An electronics box in a sweeper is a bent aluminium trough, 600 mm wide outside and 151 mm high, with outer bend radii of 7 mm at the bottom. Each end needs a wall, so 400 a year. A rim is welded on top later.

The units inside give off 160 W. Two bought filter fans blow 70 m³/h in at one end, and two outlet filters stand at the other. All four have the same face: a case of 124 mm square, an air passage of 112 mm, and M5 screws on a 105 mm square. Their centres are 185 mm to either side of the middle and 69 mm above the trough's underside. They must seal against a flat outer face and be changed from outside. The box has to reach IP54, and carries only its own parts.

Both ends take the same pattern of holes, so one flat piece serves for fans and filters alike. It is 3 mm 5052, an alloy that welds well to an aluminium trough, and it needs only the laser. The lower corners have a radius of 7 mm to follow the trough's bends, which gives the welder an even seam to close against water.

Two 112 mm openings match the air passage, so the sheet doesn't throttle it. At 70 m³/h the air warms by 160 / 23.4, about 7 K. Below each opening 13 mm of sheet remain, and 26 mm above.

Eight holes of 6.4 mm take clinch nuts from inside. The filters can then be unscrewed from outside without anyone holding a nut in the box. The nuts are pressed in before welding, while both faces can still be reached. The sheet stays uncoated.

CAD program (CadQuery, mm):

```python
"""Tray end. x runs across the box from its middle, and y up from the ground; the trough's underside lies at y = 724."""

import cadquery as cq

LEFT, RIGHT = -1, 1
SIDES = (LEFT, RIGHT)
CLINCH = {4: 5.4, 5: 6.4}
POST = (30, 30, 2)
SHELF_Z = 705
TRAY_HALF = 300
TRAY_T = 3
TRAY_TOP = 875
VENT_PITCH = 105
VENT_BORE = 112
TRAY_VENTS = [(side * 185, 793) for side in SIDES]


def corners(x, y):
    return [(i * x, j * y) for i in SIDES for j in SIDES]


VENT_SCREWS = corners(VENT_PITCH / 2, VENT_PITCH / 2)
FOOT_T = 4
SHELF_TOP = SHELF_Z + POST[1] / 2
TRAY_Z = SHELF_TOP + FOOT_T

screws = [(y + i, z + j) for y, z in TRAY_VENTS for i, j in VENT_SCREWS]

result = (
    cq.Workplane("XY", origin=(0, TRAY_Z, 0))
    .box(2 * TRAY_HALF, TRAY_TOP - TRAY_Z, TRAY_T, centered=(True, False, False))
    .edges("|Z")
    .edges("<Y")
    .fillet(7)
    .faces(">Z")
    .workplane(origin=(0, 0, 0))
    .pushPoints(TRAY_VENTS)
    .hole(VENT_BORE)
    .pushPoints(screws)
    .hole(CLINCH[5])
)
```
